A servo motor's rotor core, 18 mm long, is built from these sheets; it carries the magnets, turns at up to 5,000 rpm and passes 0.955 N m to the shaft. About the shaft axis, it is pressed on a knurl of 12.05 mm and carries two rows of eight magnets, each with an inner radius of 10.9 mm, a 40° arc and edges 0.9 mm thick. The robot starts and stops constantly, so inertia should be low, and 720,000 sheets are needed a year.

The magnets' flux returns through this core, so it is electrical steel, 0.5 mm M400-50A, cut in a progressive die.

The 12 mm bore bites on the 12.05 mm knurl, and the 21.8 mm outside matches the magnets' inner faces. Eight ribs 0.8 mm wide stand in the 5° gaps between magnets, which measure 0.95 mm there. They space the magnets and back up the glue: at peak torque each of the sixteen takes 0.955 / (0.0109 × 16) = 5.5 N. At 0.5 mm high they stay below the magnets' edges.

Eight 2.2 mm holes at radius 8.5 mm take out 30 of the ring's 260 mm² to cut inertia. They lie behind the middles of the magnets, where the core carries least flux, and leave 1.3 mm of steel outside them.

The part in build123d (millimetres):

```python
"""Rotor lamination."""

from build123d import *

SHEET_T = 0.5
POLES = 8
CORE_D, CORE_BORE = 21.8, 12
CORE_RIB_W, CORE_RIB_H, CORE_HOLE_D, CORE_HOLE_R = 0.8, 0.5, 2.2, 8.5

with BuildPart() as sheet:
    with BuildSketch():
        Circle(CORE_D / 2)
        with PolarLocations(CORE_D / 2, POLES, 180 / POLES):  # ribs space the magnets and carry their torque
            RectangleRounded(2 * CORE_RIB_H, CORE_RIB_W, 0.25)
        Circle(CORE_BORE / 2, mode=Mode.SUBTRACT)
        with PolarLocations(CORE_HOLE_R, POLES):
            Circle(CORE_HOLE_D / 2, mode=Mode.SUBTRACT)
    extrude(amount=SHEET_T)

result = sheet.part
```
